Between a steel base plate and a steel collar, 135 mm apart face to face, something has to carry one end of a loading robot's bed. The collar is 180 mm across, 150 mm over two flats, with an 80 mm hole in its middle and four M10 threads on a 148 mm circle that must stay clear; the base has a 40 mm vent on the same axis. When the robot's carriage hits its end stop, 7 kN acts 420 mm above the base plate's top face. The joint is permanent and painted, and the yearly need is 60.

Bending decides the section: 7 × 0.42 = 2.9 kN m at the foot. A round tube 114 mm across with a 6 mm wall has a section modulus of 52 000 mm³, so the stress is 56 MPa. S235 yields at 235, and the rest is reserve for the welds.

The outside radius of 57 mm stays 12 mm inside the nearest edge of the M10 threads, so there is room for a weld bead under the collar. The 102 mm bore leaves the vent and the collar's hole open.

A length of stock tube sawn square at 135 mm is all it takes. It has no holes or machined faces, since the collar can be faced true to the base after welding.

The model, in FreeCAD:

```python
"""Pillar."""

import FreeCAD as App
import Part
from FreeCAD import Vector

UP = Vector(0, 0, 1)
ORIGIN = Vector(0, 0, 0)
PILLAR_D = 114
PILLAR_WALL = 6
PILLAR_L = 135

pillar = Part.makeCylinder(PILLAR_D / 2, PILLAR_L, ORIGIN, UP)
bore = Part.makeCylinder(PILLAR_D / 2 - PILLAR_WALL, PILLAR_L, ORIGIN, UP)

result = pillar.cut(bore)
Part.show(result)
```
